The cam of a strain wave gear bends a thin ball bearing into an oval. z = 0 is the cam's front face, minus toward the motor.

- Bearing: 45 mm bore, 9 mm wide, from z 0 to −9, inner ring about 1 mm thick. It must be lifted 0.32 mm at two opposite lobes and drawn in as much between them.
- Input shaft: a 12 mm nose runs through. The cam must float 0.2 mm to each side and find its own centre.
- Coupling ring, 34 mm outside, rests at z −4. Its two tongues, 5.97 mm wide and 2.5 mm high, reach from 11 to 17 mm radius. Behind it the shaft's 34 mm flange runs to z −11.
- A fixed wall stands at z −11.5.

Torque is 1 N m, speed up to 7,300 rpm, in grease. The shop grinds only round work, yet the gear must have no play. 800 a year.

An oval seat cannot be ground here, so it is finish-milled, and play between the teeth is taken out by sorting: cams are graded by long axis in steps of 0.004 mm and paired with measured gears. The C45 blank is turned, and seat and slots are milled while it stands on a stub of its bar, which is then turned away.

The seat's half axes are 22.825 and 22.185 mm, a 45.01 mm circle with 0.32 mm added and taken away. A 47 mm flange, 1.5 mm thick, stops the bearing at the motor end.

The 12.4 mm bore gives the float. A 35 mm recess behind the 4 mm web takes in the coupling ring and all but 0.5 mm of the shaft's flange, so the drive adds hardly any length. The tongue slots go through the web on the short axis, where the rim carries no load. Their flanks are held to 0.01 mm and stay straight out to 17 mm radius, so the tongues bear fully. Sorting does not reach the coupling's own play: 0.03 mm between these tongues and their slots and as much between ring and shaft, together about 9 seconds of arc at the gear's output. By that much the gear as drawn misses its need for no play. A ring that slides needs clearance, so either the buyer accepts these 9 seconds, or the drive must change to a coupling without sliding joints and be given the length for it.

The model, in FreeCAD:

```python
"""Wave generator cam."""

import FreeCAD as App
import Part
from FreeCAD import Vector

BREAK = 0.3  # broken edges
LEAD = 0.5  # lead-in chamfers
TIGHT = 0.01  # a bearing journal's excess, m5
LIFT = 0.32  # the cam lifts the bearing this far at each lobe
WAVE_BEARING_D = 45
WAVE_BEARING_W = 9
NOSE_D = 12
FLOAT = 0.2
CAM_FLANGE_D, CAM_FLANGE_T, CAM_WEB, CAM_RECESS_D = 47, 1.5, 4, 35
TONGUE_W = 6
SLOT_CIRCLE, SLOT_L, SLOT_CORNER = 27, 12, 2.5
SLOT_OVERRUN = 0.5
CAM_L = WAVE_BEARING_W + CAM_FLANGE_T
CAM_BORE = NOSE_D + 2 * FLOAT
CAM_OUTSIDE = [(CAM_FLANGE_D, 0), (CAM_FLANGE_D, -CAM_L, BREAK)]
CAM_INSIDE = [(CAM_BORE, 0), (CAM_BORE, -CAM_WEB, BREAK), (CAM_RECESS_D, -CAM_WEB), (CAM_RECESS_D, -CAM_L, LEAD)]


def with_edges(corners):
    """A contour in the XZ plane with its square corners chamfered."""
    points, path = [Vector(d / 2, 0, z) for d, z, *_ in corners], []
    for k, (here, (_, _, *edge)) in enumerate(zip(points, corners)):
        if edge:
            for p in (points[k - 1], points[(k + 1) % len(points)]):
                path.append(here + (p - here).normalize() * edge[0])
        else:
            path.append(here)
    return path


def half_section(outside, bore):
    """The face between an outside and a bore contour."""
    path = with_edges([*outside, *reversed(bore)])
    return Part.Face(Part.makePolygon(path + path[:1]))


def oval(d):
    """Half axes of a ring of diameter d once it has the cam's shape; the lobes lie on X."""
    return d / 2 + LIFT, d / 2 - LIFT


cam = half_section(CAM_OUTSIDE, CAM_INSIDE).revolve(Vector(0, 0, 0), Vector(0, 0, 1), 360)

# the oval seat is finish-milled and graded, not profile-ground
ellipse = Part.Ellipse(Vector(0, 0, 0), *oval(WAVE_BEARING_D + TIGHT))
seat = Part.Face(Part.Wire(ellipse.toShape())).extrude(Vector(0, 0, -WAVE_BEARING_W))
around = Part.makeCylinder(CAM_FLANGE_D, WAVE_BEARING_W, Vector(0, 0, -WAVE_BEARING_W))
cam = cam.cut(around.cut(seat))
rim = [e for e in cam.Edges if isinstance(e.Curve, Part.Ellipse) and abs(e.CenterOfMass.z) < 0.01]
cam = cam.makeChamfer(BREAK, rim)

# the slots lie on the short axis, where the rim carries no load
slot_depth = CAM_WEB + SLOT_OVERRUN
slot = Part.makeBox(TONGUE_W, SLOT_L, slot_depth, Vector(-TONGUE_W / 2, SLOT_CIRCLE / 2 - SLOT_L / 2, -slot_depth))
slot = slot.makeFillet(SLOT_CORNER, [e for e in slot.Edges if e.BoundBox.ZLength > slot_depth / 2])
cam = cam.cut([slot, slot.rotated(Vector(0, 0, 0), Vector(0, 0, 1), 180)])

result = cam
Part.show(result)
```
